- Design the stub axle that drives one rear wheel of a 24 kg sewer crawler.
- Distances run outward along the axle from the vehicle's centre plane, which the axle may not cross.
- 0.5 to 24: bevel wheel, bore 14, with a 5 mm cross hole at 18. Its teeth are loaded at 20 mm radius, 6.5 from the centre plane: at 25 N m with 1250 N round the axle, 203 N toward its axis and 407 N toward the centre plane.
- 29.5 to 39.5: ball bearing 6003, bore 17.
- 39.5 to 51: spur gear, bore 17, with a keyway for a 5 x 5 x 10 key.
- 52.5 to 62.5: second bearing 6003, fitted last, from outside.
- 62.5 to 72.5: seal ring, bore 17.
- 72.5 to 120.5: wheel hub, bore 16, with a keyway for a 5 x 5 x 36 key. It must be clamped endways. The wheel's middle is at 125.
- Torque 13 N m, peak 25. Wheel load 59 N, and 47 N sideways at the tyre's 130 mm radius when the crawler skids round.
- The outer end gets wet.
- 300 a year.

Everything here is round about one axis and the outer end meets sewage, so I turn the axle from stainless 303 and mill the keyways.

The diameters follow the order of fitting. The 14 mm end lets the gear and inner bearing slide on from inside to the 17 mm seat. A 21 mm collar, 1.5 mm wide, stops the gear on one side and the outer bearing on the other.

The wheel seat ends at 120 mm, half a millimetre short of the hub, so a bolt in the M8 end thread clamps the hub and not the axle's own face. Both keyways are 3 mm deep. The gear's is 12.6 mm long with 1.3 mm corners, so a square-ended key bears over its whole 10 mm.

At 25 N m the 14 mm end sees 25,000 / 539 = 46 MPa in torsion, before the cross hole raises it. The bevel teeth also bend it, at the step up to 17 mm with 1250 N × 21.5 mm = 26.9 N m one way and 203 N × 21.5 mm + 407 N × 20 mm = 12.5 N m square to that, together 29.6 N m. That makes 29,600 / 269 = 110 MPa, and with the torsion √(110² + 3 × 46²) = 136 MPa, before the sharp step raises it. The cross hole is the weaker place. It cuts the section modulus to 269 − 5 × 14² / 6 = 106 mm³, and the teeth bend the axle there with 1250 N × 11.5 mm = 14.4 N m one way and 203 N × 11.5 mm + 407 N × 20 mm = 10.5 N m square to that, together 17.8 N m. That makes 17,800 / 106 = 168 MPa, and with the torsion √(168² + 3 × 46²) = 186 MPa. Stainless 303 yields at about 240 MPa, which leaves a factor of 1.3 at the peak. The bending also reverses with every turn, and the hole's edge about doubles it: to 175 MPa at 13 N m, which is under the 200 MPa or so that 303 bears endlessly, but to 336 MPa at 25 N m, which it bears only for a limited number of turns. So the peak is for short pulls; an axle that often works near it must be made of 17-4PH stainless, in the same shape. Wheel load and skidding together bend the axle where the 16 mm seat begins with 59 N × 53 mm + 47 N × 130 mm = 9.2 N m, which makes 23 MPa before the keyway raises it.

The model, in OpenSCAD:

```openscad
// Drive axle.

$fn = 96;

PITCH = 1.25;  // M8
DRILL_POINT = 140;
SPACER_Y = 72.5;
BODY_HALF = 51;
BEVEL_PIN_Y = 18;
AXLE_D = 17;
WHEEL_SEAT_D = 16;
BEVEL_SEAT_D = 14;
INNER_BEARING_Y = 29.5;
OUTER_BEARING_Y = 52.5;
AXLE_END = 120;
KEY = 5;
GEAR_KEY_Y = 44.6;
WHEEL_KEY_Y = 92.5;
GEAR_KEY = 10;
WHEEL_KEY = 36;
eps = 0.01;

// Blind threads for screws that go in by grip, entered from above.
module tap(m, pitch, core, grip) {
    depth = grip + 1.5 * pitch + 0.1;
    core_depth = depth + 1.5 * pitch + 0.1;
    rotate_extrude()
        polygon([
            [0, eps], [m / 2, eps], [m / 2, -depth], [core / 2, -depth],
            [core / 2, -core_depth],
            [0, -core_depth - core / 2 / tan(DRILL_POINT / 2)]
        ]);
}

module rounded_box(length, width, r) {
    offset(r = r)
        square([length - 2 * r, width - 2 * r], center = true);
}

module stadium(length, width) {
    hull()
        for (side = [-1, 1])
            translate([side * (length - width) / 2, 0])
                circle(d = width);
}

// A keyway 3 deep below the nominal radius top, its outline lengthwise along the axle.
module keyway(top, z) {
    translate([top - 3, 0, z])
        rotate([0, 90, 0])
            linear_extrude(4)
                children();
}

// The half section (radius, height) of the axle.
module half_section() {
    r = AXLE_D / 2;
    seat_r = WHEEL_SEAT_D / 2 - 0.01;
    bevel_r = BEVEL_SEAT_D / 2 - 0.01;
    collar = BODY_HALF;
    polygon([
        [0, 1],
        [bevel_r - 0.5, 1], [bevel_r, 1.5],
        [bevel_r, INNER_BEARING_Y - 1.5],
        [r - 0.5, INNER_BEARING_Y - 1.5], [r, INNER_BEARING_Y - 1],
        [r, collar], [10.5, collar],
        [10.5, OUTER_BEARING_Y], [r, OUTER_BEARING_Y],
        [r, SPACER_Y - 0.8], [r - 0.3, SPACER_Y - 0.5],
        [seat_r, SPACER_Y - 0.5],
        [seat_r, AXLE_END - 0.6], [seat_r - 0.6, AXLE_END],
        [0, AXLE_END]
    ]);
}

difference() {
    rotate_extrude()
        half_section();

    // DIN 6885 keyways; the gear's key has square ends, and bears over its whole length
    keyway(AXLE_D / 2, GEAR_KEY_Y)
        rounded_box(GEAR_KEY + 2 * 1.3, KEY, 1.3);
    keyway(WHEEL_SEAT_D / 2, WHEEL_KEY_Y)
        stadium(WHEEL_KEY, KEY);

    translate([0, 0, AXLE_END])
        tap(8, PITCH, 6.8, 12);

    // Cross hole for the bevel gear's pin
    translate([0, 0, BEVEL_PIN_Y])
        rotate([0, 90, 0])
            cylinder(d = 5, h = AXLE_D, center = true);
}
```
